This carriage lifts a rotary evaporator's drive head by 120 mm on two 16 mm bars at x = ±42, y = 34 (mm from the middle of the column's front, y back), between a stop at height 0 and buffers at 230, in ball bushes 24 across and 30 long. On the plane y = 14 it takes a tilt clamp, by three M5 screws 26.5 from a centre at height 46 (at 164°, 239° and 314°, anticlockwise from x), and the front hood, by M4 at x = ±24, heights 6 and 100; at y = 69.5 it takes the rear hood, by M4 at x = ±56, heights 14 and 100, and a bottle holder at x = -56, heights 43 and 59. A gas spring's M6 stud pushes up with 130 N at (16, 26), an 800 N brake magnet, 50 across and 27 long, must float at height 82 against a 50 mm wide upright whose front is at y = 49, the head brings 46 N m, and 3,000 are made yearly.

Bars, upright and hood faces all run vertically, so one constant section serves them: an aluminium extrusion, sawn to length. Only the bush seats, the magnet's pocket and the holes are machined.

Stop and buffers are 230 mm apart and the stroke is 120 mm, so the carriage can be 110 mm high. It uses all of that. With a bush at each end of each bore, their centres are 80 mm apart, and each carries 46 / (2 x 0.08) = 288 N. A shorter block would load them more. The seats are bored to 23.99 mm for a light press.

The magnet sits in a 50.3 mm pocket with 4 mm free behind it. It can move onto the upright by itself, so its 800 N never pulls on the bushes, while the pocket's wall takes the braking force. The pocket leaves 4 mm of floor, with a 5 mm hole for the lead, and nearly 5 mm of wall to each bore.

Two ribs, 9 mm wide, reach back to the rear hood and take its screws, so no brackets are needed.

The model, in FreeCAD:

```python
"""Carriage, with the lift down. z counts from the floor: the stop's height 0 is at z = 226."""

import FreeCAD as App
import Part
from FreeCAD import Vector
from math import cos, radians, sin, tan

WALL = 2.5
BARS = [(-42, 34), (42, 34)]
CARRIAGE_Z, CARRIAGE_H, CARRIAGE_FRONT, CARRIAGE_WEB = 226, 110, 14, 37.5
BUSH_D = 24
UPRIGHT_T = 12
UPRIGHT_Y = 55
UPRIGHT_FRONT = UPRIGHT_Y - UPRIGHT_T / 2
MAGNET_D = 50
MAGNET_Z = 308
MAGNET_FLOOR = 18
MAGNET_POCKET = MAGNET_D + 0.3
BUSH_SEAT = BUSH_D - 0.01
STRUT_AT = (16, 26)
MAGNET_LEAD = (-10, 326)
COLUMN_D = 72
HOOD_SCREWS = [(x, z) for x in (-24, 24) for z in (232, 326)]
BACK_SCREWS = [(x, z) for x in (-56, 56) for z in (240, 326)]
HOLDER_SCREWS = [(-56, 269), (-56, 285)]
TILT = 31
PIVOT_Z = 272
ALONG = Vector(cos(radians(TILT)), 0, -sin(radians(TILT)))
ACROSS = Vector(sin(radians(TILT)), 0, cos(radians(TILT)))
CLAMP = Vector(0, CARRIAGE_FRONT, PIVOT_Z)
CLAMP_BOLTS = [(26.5 * cos(radians(a)), 26.5 * sin(radians(a))) for a in (195, 270, 345)]


def outline(points, z):
    """A face at height z through points (x, y, r), each corner rounded by r."""
    corners = []
    for i, (x, y, r) in enumerate(points):
        before, after = points[i - 1], points[(i + 1) % len(points)]
        p = Vector(x, y, z)
        u = (Vector(before[0], before[1], z) - p).normalize()
        v = (Vector(after[0], after[1], z) - p).normalize()
        half = u.getAngle(v) / 2
        middle = (u + v).normalize() * (r / sin(half) - r)
        corners.append((p + u * (r / tan(half)), p + middle, p + v * (r / tan(half))))
    edges = []
    for i, (start, middle, end) in enumerate(corners):
        edges.append(Part.Arc(start, middle, end).toShape())
        edges.append(Part.LineSegment(end, corners[(i + 1) % len(corners)][0]).toShape())
    return Part.Face(Part.Wire(edges))


def both_sides(points):
    return [*points, *((-p[0], *p[1:]) for p in reversed(points))]


def tapped_hole(mouth, way, d, depth):
    """A hole whose screw head looks that way."""
    return Part.makeCylinder(d / 2, depth, mouth, way * -1)


FRONT = Vector(0, -1, 0)
REAR = Vector(0, 1, 0)
DOWN = Vector(0, 0, -1)

back = COLUMN_D - WALL
section = outline(both_sides([(53, CARRIAGE_FRONT, 4), (60.5, 22, 4), (60.5, back, 1), (51.5, back, 1),
                              (51.5, 51, 3), (29, 51, 4), (22, 44, 3), (22, CARRIAGE_WEB, 1)]), CARRIAGE_Z)
carriage = section.extrude(Vector(0, 0, CARRIAGE_H))

bores = [Part.makeCylinder(BUSH_SEAT / 2, CARRIAGE_H + 2, Vector(x, y, CARRIAGE_Z - 1)) for x, y in BARS]
magnet_pocket = Part.makeCylinder(MAGNET_POCKET / 2, UPRIGHT_FRONT - MAGNET_FLOOR,
                                  Vector(0, MAGNET_FLOOR, MAGNET_Z), REAR)

CARRIAGE_TAPS = [
    *((CLAMP + ALONG * u + ACROSS * v, FRONT, 5, 12) for u, v in CLAMP_BOLTS),
    *((Vector(x, CARRIAGE_FRONT, z), FRONT, 4, 9) for x, z in HOOD_SCREWS),
    *((Vector(x, back, z), REAR, 4, 9) for x, z in BACK_SCREWS + HOLDER_SCREWS),
    (Vector(*STRUT_AT, CARRIAGE_Z), DOWN, 6, 10),
]
lead_hole = Part.makeCylinder(5 / 2, MAGNET_FLOOR - CARRIAGE_FRONT,
                              Vector(MAGNET_LEAD[0], CARRIAGE_FRONT, MAGNET_LEAD[1]), REAR)

for tool in [*bores, magnet_pocket, *(tapped_hole(*tap) for tap in CARRIAGE_TAPS), lead_hole]:
    carriage = carriage.cut(tool)

result = carriage.removeSplitter()
Part.show(result)
```
